- One axle in each fork of a pallet truck; the carrier of the load roller swings on it.
- Datum: the fork's middle plane.
- Carrier: two plain bushes of 20 bore, from 40.5 to 60.5 mm on either side.
- Fork: bores of 20 mm through a boss and the side walls, from 62 to 80 mm on either side. Each boss has a vertical 5 mm cross hole at 67.7 mm.
- Nothing may stand out from the fork's sides, 160 mm apart, since pallet blocks pass there.
- Load: 31 kN across the axle, shared by both bushes.
- The axle stays still in the fork and can be driven out for service.
- Wet, gritty floors.
- 6,000 a year.

Pallet blocks slide along the fork, so there can be no head, nut or circlip outside. I make the axle a plain bar of 160 mm, flush with both sides, and hold it with one spring pin through a boss. The 5 mm cross hole is at one end only, 67.7 mm from the middle; one pin stops both turning and drifting.

Each bush brings 15.5 kN, 20.5 mm inside the middle of its support. That gives 318 Nm, or about 410 MPa in a 20 mm bar. Mild steel would yield, so the axle is turned from 42CrMo4 that is bought quenched and tempered. The cross hole lies inside the support, where the moment is already falling.

The diameter is 19.94 mm, a running fit after black zinc plating, and the ends have 0.8 mm chamfers.

CAD program (CadQuery, mm):

```python
"""Carrier axle."""

import cadquery as cq

GAUGE_11 = 3.04
GAUGE_10 = 3.42
RUN = 0.04  # play of a running fit, taken off the shaft
PLATING = 0.008  # black zinc on shafts, axles and pins
SHAFT_UNDER = RUN + 2 * PLATING  # they are cut this far under their bores
FORK_WIDTH = 160
AXLE_BOSS = 11.6
FORK_INSIDE = FORK_WIDTH / 2 - GAUGE_11
AXLE_D = 20

BOSS_Y = FORK_INSIDE - GAUGE_10 - AXLE_BOSS

axle = (
    cq.Workplane("XY")
    .circle((AXLE_D - SHAFT_UNDER) / 2)
    .extrude(FORK_WIDTH / 2, both=True)
    .edges("%CIRCLE")
    .chamfer(0.8)
)

hole = (
    cq.Workplane("XZ", origin=(0, 0, BOSS_Y + AXLE_BOSS / 2))
    .circle(5 / 2)
    .extrude(AXLE_D, both=True)
)

result = axle.cut(hole)
```
